A refrigerator door seals against the cabinet's painted steel front. This part is the seal along each upright side of the door.

- Door frame: 1,394 mm high. A groove in its back, centred 9 mm from the edge, has a 4 mm mouth, lips 1.5 mm thick, and is 7 mm wide and 3.5 mm deep behind them. The seal must push in and pull out by hand for cleaning.
- Gap from the frame's back to the steel: 12 mm, varying by up to 3 mm either way with hinge setting and flatness.
- A flexible magnet strip, 10 x 3 mm, is slid in and pulls the seal to the steel.
- At top and bottom it meets shorter seals at right angles. The corners must be airtight.
- One side is at 3 to 7 °C, the other at up to 30 °C and humid.
- 6,000 a year.

The magnet can only close a gap that varies by 3 mm if the seal between it and the door stretches easily. So the section is a hollow bellows with walls of about 0.5 mm, 14 mm wide at the door, drawn in to a waist of 4.4 mm and widening again to the magnet.

It is extruded TPE. That is soft enough to fold and, unlike vulcanised rubber, can be welded. The ends are mitred and joined to the short lengths on a hot plate, which makes the corners airtight and shuts the magnets in.

The welds also shut air into the bellows. Without a vent, a stretch of only 1 mm all round would enlarge the hollow's section from 47 to 58 mm² and lower its pressure by nearly 0.2 bar. That would pull back with about 1.8 N on each centimetre of seal, more than a flexible strip of this size holds. So there is a 2 mm hole 100 mm from each end, between door and waist, through the cold-side wall only. It is punched before welding, against a bar slid into the hollow. The warm-side wall still seals. The hollows join at the corners, so these holes vent the short seals too.

The foot is a dart, 6.4 mm over its barbs with a 3.6 mm neck. It squeezes through the 4 mm mouth and catches behind the lips.

The magnet's pocket has 0.5 mm walls, so little distance is lost between magnet and steel. It is 10.4 x 3.3 mm inside, with the extra depth taken from the bellows. At the strip's own 10 x 3 mm, the soft TPE would grip the strip long before its whole length was in. The short seals must be cut from the same extrusion, so that pockets and bellows meet at the welds. On the cold side a thin lip stands 0.7 mm proud of the sealing face. The magnet presses it down, which gives a second line of contact.

The model, in FreeCAD:

```python
"""Long gasket, drawn lying along x. y runs back from the door's front face, so the frame's back is at y = 43; z runs in from the frame's edge."""

import FreeCAD as App
import Part
from FreeCAD import Vector

DOOR_H = 1394
DOOR_T = 43
DOOR_GAP = 12
DOOR_Y = -DOOR_T - DOOR_GAP
RAIL_T = 38
RAIL_WALL = 1.5
GASKET_AT, GASKET_W, GASKET_WALL, WING_SQUEEZE, MAGNET_W, MAGNET_T = 9, 14, 0.5, 0.7, 10, 3
POCKET_W, POCKET_T = MAGNET_W + 0.4, MAGNET_T + 0.3  # room for the magnet strip to slide in
VENT_D, VENT_END = 2, 100  # the bellows' air holes, and how far they are from the ends


def prism(points, along):
    return Part.Face(Part.makePolygon(points + points[:1])).extrude(along)


def mitred(outline, hollows, length):
    """A length of profile along x, mitred for a frame whose inside lies toward +z."""
    outer, *inner = [
        prism([Vector(-length / 2, y, z) for y, z in section], Vector(length, 0, 0))
        for section in [outline] + hollows
    ]
    member = outer.cut(inner)
    mitre = prism(
        [Vector(x, -2 * DOOR_T, z) for x, z in [(-length / 2, 0), (length / 2, 0), (0, length / 2)]],
        Vector(0, 4 * DOOR_T, 0),
    )
    return member.common(mitre)


DART = [(RAIL_T + 0.5, 1), (DOOR_T - RAIL_WALL - 0.1, 3.2), (DOOR_T - RAIL_WALL - 0.1, 1.8), (DOOR_T, 1.8), (DOOR_T, GASKET_W / 2)]
GASKET_FACE, POCKET = -DOOR_Y, POCKET_W / 2 + GASKET_WALL
FOLD = [(DOOR_T + 1, GASKET_W / 2), (DOOR_T + 4.5, 2.2), (GASKET_FACE - POCKET_T - 2 * GASKET_WALL, POCKET)]  # gives 3 each way as the magnet finds the steel
WING = [(GASKET_FACE - 2.4, POCKET), (GASKET_FACE + WING_SQUEEZE - 0.4, POCKET + 2.7), (GASKET_FACE + WING_SQUEEZE, POCKET + 2.3),
        (GASKET_FACE - 1.6, POCKET)]  # the sealing lip on its cold side, which the magnet presses down by a quarter, is drawn free
NOSE = [(GASKET_FACE - 0.4, POCKET), (GASKET_FACE, POCKET - 0.4)]


def about_gasket(outer, inner=None):
    return [(y, GASKET_AT - z) for y, z in outer] + [(y, GASKET_AT + z) for y, z in reversed(inner or outer)]


POCKET_SECTION = about_gasket([(GASKET_FACE - GASKET_WALL - back, POCKET_W / 2) for back in (POCKET_T, 0)])
GASKET_SECTION = (about_gasket(DART + FOLD + NOSE, DART + FOLD + WING + NOSE),
                  [about_gasket([(y, z - 1.5 * GASKET_WALL) for y, z in FOLD]), POCKET_SECTION])

# The vents go square through the cold-side wall, midway between door and waist, and end inside the hollow
(y0, z0), (y1, z1) = FOLD[:2]
normal = Vector(0, z0 - z1, y1 - y0).normalize()
vents = [
    Part.makeCylinder(
        VENT_D / 2,
        4 * GASKET_WALL,
        Vector(s * (DOOR_H / 2 - VENT_END), (y0 + y1) / 2, GASKET_AT + (z0 + z1) / 2) - normal * (2 * GASKET_WALL),
        normal,
    )
    for s in (-1, 1)
]

result = mitred(*GASKET_SECTION, DOOR_H).cut(vents)
Part.show(result)
```
